A servo's control board needs a lid under it that also takes the heat of its power transistors. The servo works in splashes and wet sand. Heights count from the servo's underside.

Requirements:
- Meet a 40 x 20 mm case with 2 mm corners at Z 2.1. The case has a rim 39.1 x 19.1 inside, up to a ledge at Z 2.5, then a bay with round ends of radius 8.55 centred at X ±10.
- Seal that joint with an O-ring of 0.5 mm cord.
- Four M2 screws from below at X ±17.5, Y ±7.5, with heads 3.8 across and 1.5 high that don't stand out. They come with a sealing coat under the head.
- Carry a heat pad 1.5 mm thick, its top at Z 2.3. The board's underside is at Z 2.9.
- Press on the lead's rubber neck, 6.1 wide, at the -X end, up to Z 2.5.
- 2,000 a year.

Heat has to pass through this lid, so it is aluminium: 6061-T6, milled from a block and anodised. At this volume a casting tool is hard to pay back on so small a piece.

The floor under the pad is 0.8 mm thick, which puts the pad's top at Z 2.3. A land inset 1.05 mm from the outline rises to Z 2.5. The O-ring lies round it, in a space 0.4 mm high, so the screws squeeze the 0.5 mm cord by a fifth. Inside, a lip rises another 0.3 mm and centres the lid in the case's bay with 0.03 mm of play. It stays 0.1 mm below the board and is cut away beyond X -14.9, where the rubber neck lies.

The corner recesses and their spot faces reach Z 1.6, so 1.5 mm heads end 0.1 mm inside the underside. That leaves 0.9 mm of metal under most of each head. The screw holes lie inside the O-ring, so the coat under the heads has to keep water out of them; plain screws would let it in.

The model, in CadQuery:

```python
"""Bottom cover."""

import cadquery as cq

LENGTH = 40
WIDTH = 20
CORNER_R = 2
BOTTOM_SEAM = 2.1
SCREW_PITCH = (35, 15)
CORNER_RECESS_R = 2
BOTTOM_RECESS_Z = 1.3
SPOT_FACE = 0.3
M2_CLEAR = 2.2
RIM_T = 0.45
LIP_PLAY = 0.03
BOTTOM_GLAND_W, BOTTOM_GLAND_H = 0.6, 0.4  # squeezed by the screws
BOTTOM_LEDGE_Z = BOTTOM_SEAM + BOTTOM_GLAND_H
BOTTOM_FLOOR, BOTTOM_LIP_T, BOTTOM_LIP_Z = 0.8, 0.8, 2.8
BAY_R = 8.55
BAY_X = 10
BOARD_END_X = -14.9
CORNERS = [(i * SCREW_PITCH[0] / 2, j * SCREW_PITCH[1] / 2) for i in (-1, 1) for j in (-1, 1)]


def level(z):
    return cq.Workplane("XY", origin=(0, 0, z))


def discs(points, d, z0, z1):
    return level(z0).pushPoints(points).circle(d / 2).extrude(z1 - z0)


def case(z0, z1, inset=0):
    return (
        level(z0)
        .rect(LENGTH - 2 * inset, WIDTH - 2 * inset)
        .extrude(z1 - z0)
        .edges("|Z")
        .fillet(CORNER_R - inset)
    )


def bay(z0, z1, inset=0):
    r = BAY_R - inset
    return level(z0).slot2D(2 * (BAY_X + r), 2 * r).extrude(z1 - z0)


# the recesses for the screw heads
recesses = (
    level(0)
    .rarray(SCREW_PITCH[0] + 2 * CORNER_RECESS_R, SCREW_PITCH[1] + 2 * CORNER_RECESS_R, 2, 2)
    .rect(4 * CORNER_RECESS_R, 4 * CORNER_RECESS_R)
    .extrude(BOTTOM_RECESS_Z)
    .edges("|Z")
    .fillet(CORNER_RECESS_R)
)

# The bottom cover's lip, cut back where the lead's rubber neck lies.
lip = bay(BOTTOM_LEDGE_Z, BOTTOM_LIP_Z, LIP_PLAY).cut(
    level(BOTTOM_LEDGE_Z)
    .center(BOARD_END_X - LENGTH / 2, 0)
    .rect(LENGTH, WIDTH)
    .extrude(BOTTOM_LIP_Z - BOTTOM_LEDGE_Z)
)

result = (
    case(0, BOTTOM_SEAM)
    .cut(recesses)
    .union(case(BOTTOM_SEAM, BOTTOM_LEDGE_Z, RIM_T + BOTTOM_GLAND_W))  # the seal lies round this land
    .union(lip)  # locates the cover, and stays clear of the board
    .cut(bay(BOTTOM_FLOOR, BOTTOM_LIP_Z, BOTTOM_LIP_T))
    .cut(discs(CORNERS, M2_CLEAR, 0, BOTTOM_LIP_Z))
    .cut(discs(CORNERS, 2 * CORNER_RECESS_R, BOTTOM_RECESS_Z, BOTTOM_RECESS_Z + SPOT_FACE), clean=False)
)
```
